We need a straight rod between a small crank in a robot's calf and the rocking joint at its ankle. It tilts the foot sideways by 20° each way.

A bought M4 male rod end screws into each end, with a lock nut. With the ankle level, the two ball centres must be 313.1 mm apart. Each rod end measures 30 mm from ball centre to thread tip, and 10 mm of that should engage.

The drive's 20 N m peak acts on a lever of only 6.8 mm at the worse end of travel. The rod then sees 2.9 kN, in push or pull. The lasting figure is 1.2 kN. It runs dry, indoors, behind a cover. Just above the ankle, with the foot fully tilted, that cover comes within a little over 4 mm of the rod's centre line. Yearly need: 2,000.

Push decides the diameter. A pinned steel bar of 8 mm over 313 mm buckles at about 4.1 kN. The slimmer ends take perhaps 15 % off, which still leaves 3.5 kN against 2.9. At 6.5 mm throughout it would buckle at 1.8 kN.

The body is therefore 8 mm bar in 42CrMo4, sawn to 273.1 mm: 313.1 less 20 mm of exposed rod end at each side. The last 35 mm at either end are turned down to 6.5 mm, where the bending of a buckling rod is small, and run out in a 45° shoulder. That leaves about 1 mm to the cover above the ankle, where the full 8 mm would leave less than half a millimetre.

Each end is tapped M4, 13 mm deep, so the 10 mm of engagement has 3 mm left for setting the length. The wall round the thread is 1.25 mm. Its 20.6 mm² sees 2,900 / 20.6 = 141 MPa. Zinc plating suits the dry interior.

CAD program (build123d, mm):

```python
"""Ankle roll rod."""

import math
from typing import NamedTuple
from build123d import *

X, Y, Z = Vector(1, 0, 0), Vector(0, 1, 0), Vector(0, 0, 1)
HERE = Location()
SHIN_LENGTH = 500
LEAD_IN = 0.4
PITCH = {2: 0.4, 2.5: 0.45, 3: 0.5, 4: 0.7, 5: 0.8, 6: 1, 8: 1.25, 10: 1.5, 12: 1.75}
WAYS = {"x": X, "y": Y, "z": Z}


def frame(origin, z_dir, x_dir=None):
    if x_dir is None:
        across = X if abs(Vector(z_dir).normalized().X) < 0.9 else Y
        x_dir = Vector(z_dir).cross(across).cross(Vector(z_dir))
    return Plane(origin, x_dir, z_dir).location


def spot(place, point):
    return (place * Pos(Vector(point))).position


def way(place, direction):
    return spot(place, direction) - place.position


def across(axis, level):
    """The sketch plane across an axis. Its coordinates are (y, z), (x, z) or (x, y)."""
    return {"x": Plane.YZ.offset(level), "y": Plane.XZ.offset(-level), "z": Plane.XY.offset(level)}[axis]


def outline(*corners):
    """A sketch through corners (u, v), or (u, v, radius) where they are rounded."""
    points, ends = [Vector(c[0], c[1]) for c in corners], []
    for k, (corner, p) in enumerate(zip(corners, points)):
        if len(corner) < 3 or not corner[2]:
            ends.append((p,))
            continue
        a, b = (points[k - 1] - p).normalized(), (points[(k + 1) % len(points)] - p).normalized()
        half, r = math.acos(a.dot(b)) / 2, corner[2]
        ends.append((p + a * (r / math.tan(half)), p + (a + b).normalized() * (r / math.sin(half) - r), p + b * (r / math.tan(half))))
    return closed(ends)


def closed(ends):
    edges = []
    for this, following in zip(ends, ends[1:] + ends[:1]):
        if len(this) == 3:
            edges.append(Edge.make_three_point_arc(*this))
        if (following[0] - this[-1]).length > 1e-6:
            edges.append(Edge.make_line(this[-1], following[0]))
    return Face(Wire(edges))


def disc(radius, u=0, v=0):
    return Face(Wire.make_circle(radius, Plane((u, v, 0))))


def pad(sketch, axis, start, end, at=HERE, mode=Mode.ADD):
    """Extrudes a sketch along an axis, between two levels, onto the part that is being built."""
    extrude(at * (across(axis, start) * sketch), amount=end - start, dir=way(at, WAYS[axis]), mode=mode)


def half_section(*corners):
    """A sketch in the XZ plane through (r, z), or (r, z, chamfer)."""
    points, out = [Vector(c[0], c[1]) for c in corners], []
    for k, (corner, p) in enumerate(zip(corners, points)):
        sides = (points[k - 1], points[(k + 1) % len(points)])
        out += [p + (q - p).normalized() * corner[2] for q in sides] if len(corner) > 2 else [p]
    return Plane.XZ * outline(*[(p.X, p.Y) for p in out])


def turned(*corners, at=HERE, mode=Mode.ADD):
    revolve(at * half_section(*corners), Axis(at.position, way(at, Z)), mode=mode)


def round_body(*corners):
    return Solid.revolve(half_section(*corners), 360, Axis.Z)


class Hole(NamedTuple):
    """kind: "drill", "flat" (a counterbore), "sink" (a countersink), "tap" or "seat" (H7, with a lead-in)."""

    kind: str
    at: Vector
    along: Vector
    d: float
    depth: float
    through: bool = False

    def cutter(self):
        r, z = self.d / 2, self.depth
        if self.kind == "sink":
            shape = [(r, 0), (0.3 * r, 0.7 * r), (0, 0.7 * r)]
        elif self.kind == "seat":
            shape = [(r + LEAD_IN, 0), (r, LEAD_IN), (r, z), (0, z)]
        elif self.through or self.kind == "flat":
            shape = [(r, 0), (r, z), (0, z)]
        elif self.kind == "tap":
            core, end = r - PITCH[self.d] / 2, z + 2 * PITCH[self.d]
            shape = [(r, 0), (r, z), (core, z), (core, end), (0, end + 0.6 * core)]
        else:
            shape = [(r, 0), (r, z), (0, z + 0.6 * r)]
        return frame(self.at, self.along) * round_body((0, 0), *shape)


def bored(at, along, d, depth, kind="drill", through=True):
    return [Hole(kind, Vector(at), along, d, depth, through)]


def finished(builder, *holes, blank=None):
    """Drills the part. The piece keeps its holes, and its shape before them, for the programs."""
    undrilled, holes = builder.part, [h for some in holes for h in some]
    piece = Part((undrilled.cut(*[h.cutter() for h in holes]) if holes else undrilled).solids())
    piece.undrilled, piece.holes, piece.blank, piece.mould = undrilled, holes, blank, None
    return piece


class RodEnd(NamedTuple):
    """A male rod end. The ball's centre is the origin, its bore lies along z and the shank along x."""

    size: float
    ball: float
    width: float  # over the ball's hubs
    head: float
    ring: float
    length: float
    engaged: float
    nut: tuple  # across flats, height

    @property
    def mouth(self):
        """From the ball to the end of the rod."""
        return self.length - self.engaged

    @property
    def hub(self):
        """Diameter of the ball's hubs."""
        return round(1.4 * self.size)

    @property
    def tilt(self):
        """Degrees until the ring meets a hub of the ball."""
        return int(math.degrees(math.acos(self.hub / self.ball) - math.asin(self.ring / self.ball)))


ROLL_END = RodEnd(4, 9.5, 7, 14, 5.3, 30, 10, (7, 2.2))
ROLL_DRIVE = Vector(14, -7, -194)
ROLL_CRANK = 10.5
ROLL_CRANK_AT = frame(ROLL_DRIVE, X, Y)
ROLL_BALL = Vector(ROLL_CRANK, 0, 6 + ROLL_END.width / 2)
CROSS_FRONT = 8.5
CROSS_BALL = Vector(CROSS_FRONT + 1.5 + ROLL_END.width / 2, -20.5, -6)
ROLL_ROD = (spot(ROLL_CRANK_AT, ROLL_BALL) - CROSS_BALL + Z * SHIN_LENGTH).length
ROLL_ROD_BAR, ROLL_ROD_NECK = 8, (6.5, 35)
e = ROLL_END
diameter = ROLL_ROD_BAR
centres = ROLL_ROD
neck = ROLL_ROD_NECK

length = centres - 2 * e.mouth
with BuildPart() as part:
    pad(disc(diameter / 2), "z", 0, length)
    if neck:
        for end in (HERE, frame(Z * length, -Z)):
            turned((neck[0] / 2, 0), (diameter, 0), (diameter, neck[1] + diameter - neck[0] / 2), (neck[0] / 2, neck[1]), at=end, mode=Mode.SUBTRACT)

result = finished(part, *[bored(at, along, e.size, e.engaged + 3, "tap", False) for at, along in ((Z * 0, Z), (Z * length, -Z))])
```
